- Fills the 12 mm between a bearing block and a coupling housing on a vertical ball-screw drive, and carries the screw's centre over to the housing.
- Block side: a round retainer of 44 mm nominal diameter stands 4.7 mm out of the block's face.
- Housing side: 48 mm bore, face 64 mm square.
- Four M4 screws run through the whole stack, at ±14 and ±27 mm from the axis.
- A lock nut, under 20 mm across its corners, turns in the middle and reaches 10 mm from the block.
- Motor torque up to 3.8 N m; the motor stands on the stack. 200 a year.

The two centring diameters differ, 44 and 48 mm, so this piece has to be both socket and spigot. It is milled from 6061 plate and bored.

One 44 mm bore runs straight through. It fits over the retainer and leaves ample room for the lock nut, so no second bore is needed. On the far face a spigot 2 mm high and 47.96 mm in diameter slips into the housing. Its wall is 2 mm thick. That is enough, because the spigot only centres: the four clamped screws carry the torque by friction between the faces.

The outline is 64 mm square, flush with the housing, with 2 mm chamfers on its four corners. Lead-ins of 0.5 mm on bore and spigot let the stack go together by hand.

The part in CadQuery (millimetres):

```python
"""Z ring plate."""

import cadquery as cq

CLEARANCE = 4.5
LEAD_IN = 0.5  # chamfer on seats and spigots
SLIP = 0.04  # comes off each spigot
SPIGOT = 2
ring = 12
square = 64
bore = 48
ties = (14, 27)
retainer = 44

# Square plate
plate = cq.Workplane("YZ").rect(square, square).extrude(ring).edges("|X").chamfer(2)

# A pilot with a lead-in, a slip fit in its bore
plate = (
    plate.faces(">X").workplane()
    .circle((bore - SLIP) / 2).extrude(SPIGOT)
    .faces(">X").edges().chamfer(LEAD_IN)
)

# A bore with a lead-in at its mouth
plate = (
    plate.faces(">X").workplane()
    .hole(retainer)
    .faces("<X").edges("%CIRCLE").chamfer(LEAD_IN)
)

# Tie holes
result = (
    plate.faces("<X").workplane(origin=(0, 0, 0))
    .rarray(2 * ties[0], 2 * ties[1], 2, 2)
    .hole(CLEARANCE)
)
```
